Sensor and servo wires enter a drone's electronics bay through two slots in its cover, and each slot needs a closure that stays on the frame with its wires when the cover is lifted straight up. With heights from the frame's underside and depths inward from its rear edge, the frame's top is at 10 mm and solid to a depth of 7.5; a foam gasket, 1.5 mm thick when free, covers the first 4 mm; the cover's wall lies at depth 1 to 2.8, and its slot is 12 mm wide, open below, with its top at 40 and 5 mm corner radii. Up to two thin bundles pass at height 30 and are bedded in sealant against spray. A hundred are needed a year.

The gate has to fill a slot that slides down over it, so it is a plug with a flange behind. The plug is 11.4 mm wide, 0.3 mm clear on each side, with its top corners rounded to suit the slot. The flange stands inside the cover and laps the slot by 1.5 mm at each side and 2 mm at the top, so spray meets a step and not a straight gap.

Its foot stands on bare frame behind the gasket, where it is bonded. The front part starts at 11.5 mm, just at the free gasket's top, so it does not crush the foam.

An 8 × 12 mm window passes the wires and holds the sealant. The piece is small and stepped, and prints in PA12 without tooling.

The model, in CadQuery:

```python
"""Cable gate. Stays on the frame with its wires, and shuts a slot of the cover"""

import cadquery as cq

RIM = 10
GASKET_FREE = 1.5
CABLE_SLOT_HALF = 6
CABLE_SLOT_TOP = 40
CABLE_Z = 30


def block(xs, ys, zs):
    (x0, x1), (y0, y1), (z0, z1) = xs, ys, zs
    return cq.Workplane("XY", origin=(x0, y0, z0)).box(x1 - x0, y1 - y0, z1 - z0, centered=False)


def both(half):
    return (-half, half)


gate = (
    block(both(CABLE_SLOT_HALF - 0.3), (1, 4.2), (RIM + GASKET_FREE, CABLE_SLOT_TOP - 0.3))
    .edges("|Y and >Z")
    .fillet(4.7)
    .union(block(both(CABLE_SLOT_HALF + 1.5), (3.4, 4.2), (RIM + GASKET_FREE, CABLE_SLOT_TOP + 2)))
    .union(block(both(CABLE_SLOT_HALF + 1.5), (4.2, 7), (RIM, CABLE_SLOT_TOP + 2)))
    .cut(block(both(4), (0, 8), (CABLE_Z - 6, CABLE_Z + 6)).edges("|Y").fillet(3))
)

result = gate
```
